This housing joins three stages of a prosthetic hand's gearbox, and must stand still until a release bolt lets it turn. Heights are from its underside.

Inside, from below: a ring gear, 20.05 mm outside, to 3.2; a 3 mm shaft in a bush 5.02 mm outside, 2 long; a cam with four 3 x 3 mm lock rollers on a 16 mm race, from 5.3 to 8.3; a carrier, 17 mm, from 8.5 to 10.5; a sprung ring from 10.7 to 13.7, 18.8 mm outside, with three lugs 2.9 wide reaching 21.6 mm.

Outside: chassis bores of 22.04 mm, widened to 25.3 between 5.8 and 8.2, and a ceiling at 13.85. The bolt, 4.96 mm, runs parallel at a radius of 14.2. Above 8.2 it thins to 3 mm; pressed, it drops 2.5.

Two rollers at a time press the race with 95 N each. The housing takes 0.48 N m. Greased; 150 yearly.

The race decides the material. A 3 mm roller pressed with 95 N into a 16 mm bore makes up to 900 MPa, so the housing is 100Cr6, turned from both ends, hardened, and ground on race and seats.

A 2 mm web, with a 5 mm bore for the bush, divides it. Below is a 20 mm bore for the ring gear. Above are the race, a 17.6 mm room for the carrier, and a second 20 mm bore, in which the sprung ring floats. Three slots 3 mm wide take its lugs.

A 25 mm flange from 6 to 8 mm has eight round notches for the bolt, so the housing catches again within an eighth of a turn. The notches are 0.8 mm deep, and 0.48 N m puts only some 50 N on the bolt. Pressed, the bolt thins at 5.7, just below the flange.

The body is 22 mm outside, but 21.97 below the flange, as it swells there when the ring gear is pressed in.

The model, in OpenSCAD:

```openscad
// Backlock housing.

$fn = 96;

LEAD = 0.3;  // lead-in chamfers
LUG_WIDTH = 3;
SPLIT = 9.5;
HOUSING_D = 22;
HOUSING_BORE = 20;
HOUSING_Z = 1.3;
HOUSING_TOP = 15;
FLANGE_D = 25;
FLANGE_Z = 7.3;
WEB_Z = 4.5;
RACE_Z = 6.5;
CARRIER_Z = 9.8;
ROLLER_Z = 12;
RACE_D = 16;
ROLLER_CARRIER_D = 17;
BOLT_RADIUS = 14.2;
BOLT_D = 5;
NOTCHES = 8;
eps = 0.01;

function toward(a, b, distance) = a + distance * (b - a) / norm(b - a);

// Diameter and height round a turned section. A third number chamfers that corner.
function outline(corners) =
    let (n = len(corners), p = [for (c = corners) [c[0] / 2, c[1]]])
    [for (k = [0 : n - 1])
        each is_undef(corners[k][2])
            ? [p[k]]
            : [for (beside = [p[(k + n - 1) % n], p[(k + 1) % n]])
                toward(p[k], beside, corners[k][2])]];

LUG_WAYS = [0, 120, 240];
BUSH_D = 5;
HOUSING_FOOT_D = HOUSING_D - 0.03;  // it swells when the ring gear is pressed in
BACKLOCK_HOUSING = [
    [HOUSING_BORE, HOUSING_Z, 0.2],
    [HOUSING_FOOT_D, HOUSING_Z, LEAD],
    [HOUSING_FOOT_D, FLANGE_Z],
    [FLANGE_D, FLANGE_Z],
    [FLANGE_D, SPLIT - 0.2],
    [HOUSING_D, SPLIT - 0.2],
    [HOUSING_D, HOUSING_TOP, LEAD],
    [HOUSING_BORE, HOUSING_TOP, 0.2],
    [HOUSING_BORE, ROLLER_Z],
    [ROLLER_CARRIER_D + 0.6, ROLLER_Z],
    [ROLLER_CARRIER_D + 0.6, CARRIER_Z - 0.1],
    [RACE_D, CARRIER_Z - 0.1, 0.2],
    [RACE_D, RACE_Z],
    [BUSH_D, RACE_Z],
    [BUSH_D, WEB_Z],
    [HOUSING_BORE, WEB_Z]
];

module housing() {
    translate([0, 0, -HOUSING_Z])
        difference() {
            rotate_extrude()
                polygon(outline(BACKLOCK_HOUSING));

            for (k = [0 : NOTCHES - 1])
                rotate([0, 0, k * 360 / NOTCHES])
                    translate([BOLT_RADIUS, 0, 0])
                        cylinder(d = BOLT_D, h = HOUSING_TOP + eps);

            for (way = LUG_WAYS)
                rotate([0, 0, way])
                    translate([HOUSING_BORE / 2 - 2, -LUG_WIDTH / 2, ROLLER_Z])
                        cube([4, LUG_WIDTH, HOUSING_TOP - ROLLER_Z + eps]);
        }
}

housing();
```
